- The lift-out dirt box of a pool cleaner; a mesh bag fits over its top. Datum: top of the deck, z = 0.
- Deck hatch: 252 × 196 mm, corner radius 33 mm. In each short end a bay 116 mm wide reaches out to 184 mm radius, so that fingers get under the box's tray.
- Below: it stands on a gasket at z −130, 222 × 162 mm outside and 200 × 140 mm inside. The closed dome presses it 3.3 mm into the gasket, through a mast on the flaps' bar. Water rises through a 186 × 120 mm throat.
- Two inlet flaps, 172 × 52 mm, are clamped by a bar with six 4.2 mm tapping screws at x 0 and ±60, y ±13.
- Six 3 mm wire feet stand on a 144 mm radius and hold the bag up.
- The bag's hem has a 10 mm elastic, to be gripped at 150 mm radius.
- A 150 mm controller housing hangs down to z 1 in the middle. Guide pegs leave 163 mm of radius.
- Each long side drains through a 176 × 52 mm mesh panel with its middle at z −96. Six 4.2 mm tapping screws hold it, at 0 and ±78 mm along the panel and ±20.5 mm across it.
- 3.5 kg of wet dirt, emptied by hand; 55 m³/h; 120 a year.

A deep well under a wide tray with an inturned rim is a hollow body, and 120 a year won't pay for a large injection mould. It is rotationally moulded shut in HDPE, 3 mm thick, then opened on the router and drilled in a jig.

The well is 236 × 180 mm at its foot and widens by 2° a side. At deck height it measures 245 × 189 mm, which leaves 3.5 mm all round in the hatch, and more at its two bays. It holds about 4.5 litres.

Its floor rises into a 36 mm hump over the throat. The flaps sit on top, so the first half litre of settled dirt lies beside them. A full 3.5 kg is some 2 litres and covers them by about 35 mm; in water that weighs about 0.3 kPa, which the pump's suction must lift. Two barred ports of 164 × 36 mm let the water in, and the bars carry the shut flaps.

The tray is 316 mm across, inside the pegs, with a 274 mm mouth that clears the controller. Under its bead the waist is 300 mm across, where the elastic draws the hem in. Barred ports of 154 × 30 mm in the long sides let the well drain through the mesh.

CAD program (build123d, mm):

```python
"""Filter holder. The top of the deck, the brief's datum, lies at z = 180 here."""

import math
from functools import cache
from build123d import *

DECK_Z = 180
BELLY_T = 1.21
BELLY_Z = 19
FLOOR_Z = BELLY_Z + BELLY_T
FLAP_PITCH = 60
PORT_FROM_SCREWS = 24
PORT_BAR = 4
INLET_WINDOWS = 5
INLET_PORT = (164, 36)  # in the filter holder, under its flaps
HOOD_H = 23
GASKET_T = 10
GASKET_SQUEEZE = 3.3
HOLDER_T = 3
HOLDER_Z = FLOOR_Z + HOOD_H + GASKET_T - GASKET_SQUEEZE
WELL, WELL_DRAFT, WELL_R = (236, 180, 25), 2, 7
HUMP, HUMP_H, HUMP_DRAFT = (186, 126, 14), 36, 5
TRAY_Z, TRAY_H, TRAY_R, TRAY_MOUTH_R = DECK_Z + 2, 26, 158, 137
WAIST_R = 150
BEAD_Z = TRAY_Z + 12
SCREEN_Z = HOLDER_Z + 34
SCREEN_PORT = (154, 30)
SCREEN_WINDOWS = 4
SCREEN_BAR = 6
SCREEN_SCREWS = [(x, y) for x in (-78, 0, 78) for y in (-20.5, 20.5)]
INLET_SCREW_Y = 13
RIBS = 6
WIRE_D = 3
RIB_FOOT_R = 144
RIB_FOOT_HOLE = WIRE_D + 0.2
CLEAR = {3: 3.4, 4: 4.5, 5: 5.5, 6: 6.6}


def outline(*corners, plane=Plane.XY, ease=fillet):
    """A polygon; a corner's third number is its radius."""
    with BuildSketch() as sketch:
        with BuildLine():
            Polyline(*(c[:2] for c in corners), close=True)
        make_face()
        for x, y, size in (c for c in corners if len(c) > 2):
            ease(sketch.vertices().sort_by_distance((x, y, 0))[0], size)
    return plane * sketch.sketch


def pad(size, z=0, grow=0):
    """A rounded rectangle (length, width, radius) at height z."""
    with BuildSketch() as sketch:
        RectangleRounded(size[0] + 2 * grow, size[1] + 2 * grow, size[2] + grow)
    return Plane.XY.offset(z) * sketch.sketch


def barred(size, count, bar=PORT_BAR):
    """An opening (length, width) that bars divide into windows."""
    with BuildSketch() as sketch:
        with GridLocations((size[0] + bar) / count, 0, count, 1):
            RectangleRounded((size[0] + bar) / count - bar, size[1], 3.5)
    return sketch.sketch


FLAP_SCREWS = [k * FLAP_PITCH for k in (-1, 0, 1)]
HUMP_TOP = HOLDER_Z + HUMP_H
INLET_SCREWS = [(x, way * INLET_SCREW_Y) for way in (1, -1) for x in FLAP_SCREWS]
WELL_SIDE = Pos(0, WELL[1] / 2 + (SCREEN_Z - HOLDER_Z) * math.tan(math.radians(WELL_DRAFT)), SCREEN_Z) * Rot(90 - WELL_DRAFT, 0, 0)  # z points into the well
WELL_SIDES = [Rot(0, 0, turn) * WELL_SIDE for turn in (0, 180)]


@cache
def holder_body(inset):
    """The filter holder as it leaves the mould, or with inset the room in it."""
    well, hump = (math.tan(math.radians(a)) for a in (WELL_DRAFT, HUMP_DRAFT))
    floor, tray, top = HOLDER_Z + inset, TRAY_Z + inset, TRAY_Z + TRAY_H - inset
    level = lambda part, z: [e for e in part.edges() if abs(e.bounding_box().min.Z - z) < 1e-3 and abs(e.bounding_box().max.Z - z) < 1e-3]
    with BuildPart() as body:
        loft([pad(WELL, floor, -inset), pad(WELL, tray, -inset + well * (TRAY_Z - HOLDER_Z))], ruled=True)
        loft([pad(HUMP, floor, inset), pad(HUMP, HUMP_TOP + inset, inset - hump * HUMP_H)], ruled=True, mode=Mode.SUBTRACT)
        fillet(level(body, HUMP_TOP + inset), 3 + inset)
        fillet(level(body, floor), WELL_R - inset)
        revolve(outline((0, tray), (WAIST_R - inset, tray, 4 - inset), (WAIST_R - inset, BEAD_Z + inset, 3 + inset), (TRAY_R - inset, BEAD_Z + inset, 4 - inset),
                        (TRAY_R - inset, top, 6 - inset), (0, top), plane=Plane.XZ))  # the bag's elastic lies under the bead
        fillet([e for e in level(body, tray) if e.geom_type == GeomType.LINE or e.radius < 100], 1.5 + inset)
    return body.part


with BuildPart() as holder:
    add(holder_body(0))
    add(holder_body(HOLDER_T), mode=Mode.SUBTRACT)
    with Locations((0, 0, TRAY_Z + TRAY_H)):
        Hole(TRAY_MOUTH_R, 2 * HOLDER_T)
        with PolarLocations(RIB_FOOT_R, RIBS):
            Hole(RIB_FOOT_HOLE / 2, 2 * HOLDER_T)
    with BuildSketch(Plane.XY.offset(HUMP_TOP)):
        with Locations(*((0, way * (INLET_SCREW_Y + PORT_FROM_SCREWS)) for way in (1, -1))):
            add(barred(INLET_PORT, INLET_WINDOWS))
        with Locations(*INLET_SCREWS):
            Circle(CLEAR[4] / 2)
    extrude(amount=2 * HOLDER_T, both=True, mode=Mode.SUBTRACT)
    for way in (1, -1):
        extrude(Pos(0, way * WELL[1] / 2, SCREEN_Z) * (Plane.XZ * barred(SCREEN_PORT, SCREEN_WINDOWS, SCREEN_BAR)), 2 * HOLDER_T, both=True, mode=Mode.SUBTRACT)
    with Locations(*(side * Pos(*at) for side in WELL_SIDES for at in SCREEN_SCREWS)):
        Cylinder(CLEAR[4] / 2, 4 * HOLDER_T, mode=Mode.SUBTRACT)

result = holder.part
```
